Between a servo motor's rear shield and the connector box on top of it, dust must be kept out of the passage for the leads, on 12,000 motors a year. With x across and y back from the middle of the box's front edge, the two castings meet metal to metal only at four corner lands, beyond x = ±28.4 and outside y = 2.4 to 22.4; elsewhere a gap of 0.4 mm remains. The box's foot is 69.4 mm wide and 29.5 long, leads pass within x = ±23 and y = 13.5 to 25.5, one 3.5 mm screw passes at (0, 4.8) in a channel 6.2 mm wide that opens the box's foot from y = 1.8 back, two more stand on the rear lands, and the metal reaches about 85 °C.

The lands take the screws' force, so this seal only has to fill a fixed gap. Nitrile sheet of 0.5 mm in 0.4 mm is squeezed by 20%, whatever the screws' torque. NBR bears 85 °C, and a flat shape like this is cut from sheet on a steel-rule die.

The outline is a broad cross that stays 0.2 mm clear of the lands' sides, to keep rubber out from between the metal faces and the earth bond sound. Its four inner corners are sharp, which leaves 0.28 mm to the lands' corners. A radius of only 0.5 mm would leave 0.08 mm, and a gasket that lies more than 0.1 mm to one side would be caught there. The two screws on the rear lands lie outside it and need no holes.

One window, 48.6 mm wide and from y = 2.7 to 25.7, passes the leads and the single front screw together. That saves a separate hole with a thin bridge beside it. The narrowest strip is 2.7 mm, along the front edge; the back has 3.6 mm and the sides at least 3.9 mm. At the front screw's channel the box presses on only 1.8 mm of the front strip, which is still enough against dust.

The model, in CadQuery:

```python
"""Base gasket."""

import cadquery as cq

GASKET_T = 0.5
HOUSING_END = 109
LAND_X = 28.4
LAND_FROM = 4.4
LAND_TO = 24.4
BLOCK_Z = 111
PLATE_W = 69.4
PLATE_L = 29.5
HOOD_HALF = 26.8
HOOD_WALL = 2.5


def plate(half, front, back, radius):
    """A gasket-thick plate from front to back, centred on the y axis, with rounded corners."""
    return (
        cq.Workplane("XY", origin=(0, front, 0))
        .box(2 * half, back - front, GASKET_T, centered=(True, False, False))
        .edges("|Z")
        .fillet(radius)
    )


land, edge = LAND_X - 0.2, PLATE_W / 2 - 0.2
front = LAND_FROM + 0.2 + HOUSING_END - BLOCK_Z
back = LAND_TO - 0.2 + HOUSING_END - BLOCK_Z

# the inner corners are sharp, as a radius would bring rubber too near the lands' corners
outside = plate(land, 0, PLATE_L - 0.2, 1).union(plate(edge, front, back, 1))
window = plate(HOOD_HALF - HOOD_WALL, 2.7, PLATE_L - 3.8, 2)

result = outside.cut(window)
```
